On a tracked mower, a bolted support carries the outer end of the drive sprocket, but the welded frame's height varies, and a forced fit would strain the gearbox shaft. This part fills the gap of 1 to 3 mm between the frame's pad, 184 × 28 mm, and the support's foot above it, which stands 5 mm past the pad's outboard edge. Three M8 bolts pass through the foot and screw into the pad, on the pad's long centreline, at its middle and 82 mm to either side. The fitter must be able to add or change the part from the outboard side, with the support in place and the bolts only loosened. Each year 1,200 are fitted, outdoors in mud.

The gap can only be measured once the support hangs on its bearing, so the filler has to go in last, from the side. Plain holes would mean pulling all three bolts. Instead, three 9 mm slots run out through the inboard edge, and the shim slides in past the loosened bolts until their round ends stop on the shanks. An outboard edge flush with the pad would end 5 mm under the foot and leave nothing to draw the shim out by. So the middle of that edge carries a tab 30 mm wide and 15 mm long, which stands 10 mm clear of the foot. There the support's plate opens in an arch 78 mm wide, so pliers can grip the tab.

But for the tab, it has the pad's outline, 184 × 28 mm, with 2 mm corners, so the clamping force spreads over the whole pad except at the slots. The nominal thickness is 2 mm, and the fitter picks from a set of 1 to 3 mm. Laser-cut S235 sheet suits this, since one cutting file serves every thickness. A powder coat against rust, some 0.08 mm on each face, would creep under the bolts. At 17 kN a bolt stretches by only 17,000 × 12 / (36.6 × 205,000) = 0.03 mm, so losing a fifth of the two coats' 0.16 mm would slacken the joint. So the shim is zinc plated instead, about 0.008 mm thick. The designers of the frame and the support are asked to mask the pad's top, 184 × 28 mm, and the foot's whole underside, 184 × 33 mm, from their own coats. The support's designer is also asked to mask a 20 mm circle under each bolt's washer, where a single coat of 0.08 mm is still nearly three times the bolt's stretch. Mud would rust the bare steel, so once the bolts are tight, the fitter brushes wax over the joint's edges, the 5 mm of bare foot that stands past the pad and the bare ring round each washer.

The model, in CadQuery:

```python
"""Support shim. Slides in under the foot; one of 1 to 3 is chosen, with the pin in its bearing, so that the bolts don't strain the shaft"""

import cadquery as cq

M8_CLEAR = 9
FOOT_L, FOOT_IN, FOOT_BOLT_Y, FOOT_BOLTS = 184, 413, 427, (-82, 0, 82)
SHIM_T = 2  # zinc plated, as a powder coat would creep under the bolts
TAB_W, TAB_L = 30, 15  # the tab that draws it out, past the pad's outboard edge

wide = 2 * (FOOT_BOLT_Y - FOOT_IN)
shim = cq.Workplane("XY").rect(FOOT_L, wide).extrude(SHIM_T).edges("|Z").fillet(2)
tab = (
    cq.Workplane("XY")
    .center(0, wide / 2)
    .rect(TAB_W, 2 * TAB_L)  # its inner half lies within the shim
    .extrude(SHIM_T)
    .edges("|Z")
    .fillet(2)
)
slots = (
    cq.Workplane("XY")
    .pushPoints([(x, -wide / 2) for x in FOOT_BOLTS])
    .slot2D(wide + M8_CLEAR, M8_CLEAR, 90)
    .extrude(SHIM_T)
)

result = shim.union(tab).cut(slots)
```
